The user grips this cap to pull a battery out of a drone, and it must also lock the battery in. In mm from the drone's middle, y to the nose, z to the belly:

- Battery box: 26 wide, z -4.7 to 6.8, rear face y -29.3. Ridges 5.4 wide along its rear edges crest at z 7.4 and -6.5, front faces at y -28.2. The cap snaps onto them for good.
- Drone covers: a ledge above and one below, front faces at y -21.1, edges at z ±11.1, 7.4 wide. Finger and thumb must free both at once.
- Posts on the box at y -26.3 to -24.6 rise to z ±9.3 and can stop an overbent latch.
- The body ends at y -26.8, 34 wide and about 25 high. Its covers run back to y -29.1 at x ±8.5 and forward to y -25.8 between. Continue its shape, no further than y -40.
- 100,000 a year.

One squeeze has to free two catches, so I build a latch into the top and the bottom of the cap. It is ABS, injection moulded, since the latches are springs of the same piece.

Two 0.7 mm slits free the middle of each ribbed pad. It runs on as a tongue 7.4 mm wide and 1.1 mm thick, with a 0.6 mm barb that drops in front of the cover's ledge, overlapping it by 0.5 mm. The tongue bends about y -33.6. At 3.6° the barb, 12.8 mm away, moves 0.8 mm and is clear, and the tongue then meets the box's post. I estimate 8 N on each pad; to be tested.

Two hooks with 0.65 mm barbs snap over the box's ridges. Steel passing through two windows in the rear wall forms them; the windows have round corners so that the latches' load doesn't crack the wall. Two slides form the pads and latch barbs. The rear wall is 1.05 mm, with a raised, grooved panel.

The part in CadQuery (millimetres):

```python
"""Tail cap."""

import math
import cadquery as cq

WALL = 1.0
DRAFT = 0.6
SIDES = (1, -1)
SHUT_OFF = 3  # the lean of faces where a mould's halves shut on each other
LEAN, SHUT_LEAN = (math.tan(math.radians(angle)) for angle in (DRAFT, SHUT_OFF))
HALF_HEIGHT, CROWN_DROP, CREASE_X, CHAMFER = 13.2, 1.1, 14, 0.72
HALF_WIDTH, WAIST = 17.7, 0.7
TAIL_Y = -26.8
SCALLOP_Y, SCALLOP_X, SCALLOP_TIP, SCALLOP_FOOT = -25.9, 8.5, -29.2, 11.6
GAP = 0.1
BOX_Y = (-29.3, 22.1)
BOX_Z = (-4.7, 6.8)
TRAY_X = 13
CAP_Y, CAP_FLAT_X, CAP_SWEEP, CAP_FALL, CAP_PANEL, CAP_WALL = -34.6, 6.1, 0.58, 1.3, 0.7, 1.05
LOUVRE_PITCH, LOUVRE_ENDS = 2.9, (11.3, 12.3, 12.3, 13.3, 12.3, 11.3)
CAP_HOOK_W, CAP_BARB, CAP_WINDOWS = 5.4, 0.65, [(7.5, 5.8), (-6.6, -4.9)]  # z of the hook's arm, of the window's other edge
PAD_X, PAD_Y, PAD_L, PAD_PITCH = 7.9, -30.4, 7.8, 1.1
TONGUE_X, TONGUE_Z, TONGUE_TIP, BARB_Y, BARB_H = 3.7, (9.9, 11), -19.9, -20.8, 0.6
PAD_SLIT, PAD_SLIT_END, PAD_GROOVES = 0.7, -33.7, (0.3, 0.8)  # two slits free the pad's middle; depth of the grooves beside and between them


def block(x, y, z):
    """A block between two values on each axis."""
    return (
        cq.Workplane("XY")
        .box(x[1] - x[0], y[1] - y[0], z[1] - z[0], centered=False)
        .translate((x[0], y[0], z[0]))
    )


def fin(x, z, y):
    """A block that narrows along y, from its root y[0] to its tip y[1]."""
    return (
        cq.Workplane("ZX", origin=(sum(x) / 2, y[0], sum(z) / 2))
        .rect(abs(z[1] - z[0]), abs(x[1] - x[0]))
        .extrude(y[1] - y[0], taper=DRAFT)
    )


def prism(plane, points, span):
    """A polygon on a plane, drawn out between two distances from it."""
    return (
        cq.Workplane(plane)
        .workplane(offset=min(span))
        .polyline(points)
        .close()
        .extrude(abs(span[1] - span[0]))
    )


def about(middle, width):
    return middle - width / 2, middle + width / 2


def behind_scallop():
    """All that lies behind the covers' scalloped rear edge."""
    return (
        cq.Workplane("XY", origin=(0, 0, -20))
        .moveTo(-SCALLOP_X, SCALLOP_TIP)
        .threePointArc((0, SCALLOP_Y), (SCALLOP_X, SCALLOP_TIP))
        .lineTo(SCALLOP_X + 0.6, SCALLOP_TIP)
        .lineTo(SCALLOP_FOOT, TAIL_Y)
        .lineTo(25, TAIL_Y)
        .lineTo(25, -45)
        .lineTo(-25, -45)
        .lineTo(-25, TAIL_Y)
        .lineTo(-SCALLOP_FOOT, TAIL_Y)
        .lineTo(-SCALLOP_X - 0.6, SCALLOP_TIP)
        .close()
        .extrude(40)
    )


def cap_section(y, inset):
    """The tail cap across: it carries on the body's section, and falls toward the tail."""
    along = (y - TAIL_Y) / (CAP_Y - TAIL_Y)
    height = HALF_HEIGHT - 0.55 - CAP_FALL * along - inset
    crease = (CREASE_X - 0.35 * inset - 0.1 * along, height - CROWN_DROP + 0.55 * along)
    side = HALF_WIDTH - WAIST - 0.05 - 0.4 * along - inset
    corner = (side, crease[1] - CHAMFER * (side - crease[0]))
    return (
        cq.Workplane("XZ", origin=(0, y, 0))
        .moveTo(-crease[0], crease[1])
        .threePointArc((0, height), crease)
        .lineTo(corner[0], corner[1])
        .lineTo(corner[0], -corner[1])
        .lineTo(crease[0], -crease[1])
        .threePointArc((0, -height), (-crease[0], -crease[1]))
        .lineTo(-corner[0], -corner[1])
        .lineTo(-corner[0], corner[1])
        .close()
        .val()
    )


def cap_back(x, out=0):
    return CAP_Y - out + CAP_SWEEP * max(abs(x) - CAP_FLAT_X, 0)


def cap_plan(out):
    """All that lies in front of the cap's three rear facets, moved so far outward."""
    return prism("XY", [(x, cap_back(x, out)) for x in (-20, -CAP_FLAT_X, CAP_FLAT_X, 20)] + [(20, -15), (-20, -15)], (-20, 20))


def cap_body(inset=0):
    sections = [cap_section(y, inset) for y in (CAP_Y - 2, SCALLOP_Y + 1)]
    return cq.Workplane(obj=cq.Solid.makeLoft(sections, True))


def cap_room():
    return cap_body(WALL + 0.3).intersect(cap_plan(-CAP_WALL))


def cap_panel():
    """The raised, bevelled panel on the three rear facets."""
    def facet(corners, out):
        return cq.Wire.makePolygon([cq.Vector(x, cap_back(x, out), z) for x, z in corners], close=True)
    rims = [(-0.2, 10.8, (13.6, 10.4), (16.4, 8.3)), (CAP_PANEL, 9.1, (12.9, 8.9), (14.6, 7.6))]
    panel = cq.Workplane(obj=cq.Solid.makeLoft(
        [facet([(-CAP_FLAT_X, z), (CAP_FLAT_X, z), (CAP_FLAT_X, -z), (-CAP_FLAT_X, -z)], out) for out, z, _, _ in rims], True))
    for s in SIDES:
        wing = cq.Solid.makeLoft(
            [facet([(s * x, w) for x, w in ((CAP_FLAT_X, z), a, b, (b[0], -b[1]), (a[0], -a[1]), (CAP_FLAT_X, -z))], out) for out, z, a, b in rims], True)
        panel = panel.union(cq.Workplane(obj=wing))
    return panel


def hook_wedge(z, end, drafts=(0, 0)):
    """As wide as a hook of the tail cap, from the inside of the rear wall forward to y = end."""
    root = CAP_Y + CAP_WALL
    low, high = ((end - root) * math.tan(math.radians(angle)) for angle in drafts)
    half = CAP_HOOK_W / 2
    tip = half - (end - root) * SHUT_LEAN
    profile = prism("YZ", [(root, z[0]), (root, z[1]), (end, z[1] - high), (end, z[0] + low)], (-half, half))
    return profile.intersect(prism("XY", [(-half, root), (half, root), (tip, end), (-tip, end)], z))


def cap_window(window):
    """A window in the rear wall, and the steel that runs on through it to form a hook's barb; round corners keep the latch's load from cracking it."""
    height, depth = abs(window[0] - window[1]) + 0.16, CAP_WALL + 1
    opening = (
        cq.Workplane("ZX", origin=(0, CAP_Y - 1, sum(window) / 2))
        .sketch()
        .rect(height, CAP_HOOK_W + 1.1)
        .vertices()
        .fillet(0.55)
        .finalize()
        .extrude(depth, taper=DRAFT)
    )
    drafts = (SHUT_OFF, DRAFT) if window[0] > 0 else (DRAFT, SHUT_OFF)
    return opening.union(hook_wedge(about(sum(window) / 2, height - 2 * LEAN * depth), BOX_Y[0] + 1.25, drafts))


def pad_grooves(half, depth, count):
    plane = cq.Workplane("XY", origin=(0, PAD_Y, -15))
    oval = plane.ellipse(PAD_X, PAD_L / 2).extrude(30)
    return (
        cq.Workplane("XY", origin=(0, PAD_Y, -15))
        .rarray(1, PAD_PITCH, 1, count)
        .rect(2 * half, 0.5)
        .extrude(30)
        .intersect(oval)
        .cut(cap_body(depth))
        .intersect(cap_plan(-0.4))
    )


def pad_slits():
    """They run from the pad's front edge back to the rear wall, and end round there."""
    return (
        cq.Workplane("XY", origin=(0, 0, TONGUE_Z[0] - 1))
        .pushPoints([(s * (TONGUE_X + PAD_SLIT / 2), PAD_SLIT_END + PAD_L) for s in SIDES])
        .slot2D(2 * PAD_L, PAD_SLIT, 90)
        .extrude(5)
        .mirror("XY", union=True)
    )


front = TAIL_Y - GAP
part = (
    cap_body()
    .intersect(cap_plan(0))
    .union(cap_panel())
    .cut(cap_room())
    .intersect(behind_scallop())
)

# louvres
for k, end in enumerate(LOUVRE_ENDS):
    z = about((2.5 - k) * LOUVRE_PITCH, 1)
    if k < 4:
        louvre = block((-end, end), (-40, -27), z)
    else:
        louvre = block((CAP_FLAT_X + 1.3, end), (-40, -27), z).mirror("YZ", union=True)
    part = part.cut(louvre.cut(cap_plan(CAP_PANEL - 0.5)))

# Each latch: the middle of an oval ribbed pad is slit free and runs on as a tongue, whose barb catches inside the cover
low, high = TONGUE_Z
tongue = [(CAP_Y + 0.5, low - 0.1), (TONGUE_TIP, low), (TONGUE_TIP, high + 0.1), (BARB_Y + 0.4, high + BARB_H), (BARB_Y, high + BARB_H), (BARB_Y, high),
          (TAIL_Y - 2, high), (CAP_Y + 0.5, high - 0.4)]
riser = prism(
    "YZ", [(CAP_Y + 0.5, high - 0.6), (SCALLOP_Y, high - 0.6), (SCALLOP_Y, high + 0.9)], about(0, 2 * TONGUE_X)
).intersect(behind_scallop())
latch = prism("YZ", tongue, about(0, 2 * TONGUE_X)).union(riser)
part = (
    part.union(latch.mirror("XY", union=True))
    .cut(pad_grooves(PAD_X - 0.3, PAD_GROOVES[0], 7))
    .cut(pad_grooves(TONGUE_X + PAD_SLIT / 2, PAD_GROOVES[1], 5))
    .cut(pad_slits())
)

# Hooks, stops and guides that hold it on the cartridge
for window in CAP_WINDOWS:
    z, s = window[0], math.copysign(1, window[0])
    hook = [(CAP_Y + 0.5, z), (BOX_Y[0] + 1.25, z), (BOX_Y[0] + 1.25, z - s * CAP_BARB), (BOX_Y[0] + 1.5, z - s * CAP_BARB), (front, z + s * 0.2), (front, z + s * (WALL + 0.15)), (CAP_Y + 0.5, z + s * (WALL + 0.25))]
    arm = prism("YZ", hook, about(0, CAP_HOOK_W)).intersect(hook_wedge((-HALF_HEIGHT, HALF_HEIGHT), front))
    part = part.union(arm).cut(cap_window(window))

reach = (BOX_Z[0] - 0.5, BOX_Z[1] + 0.5)
guides = fin(about(7.8, 1.3), reach, (CAP_Y, BOX_Y[0]))
for z in ((BOX_Z[1], BOX_Z[1] + 1.4), (BOX_Z[0] - 1.4, BOX_Z[0])):
    guides = guides.union(fin((7, TRAY_X + 1.45), z, (CAP_Y, front)))
guides = (
    guides.union(fin((TRAY_X, TRAY_X + 1.4), reach, (CAP_Y, front)))
    .mirror("YZ", union=True)
    .intersect(cap_plan(-0.5))
)

result = part.union(guides)
```
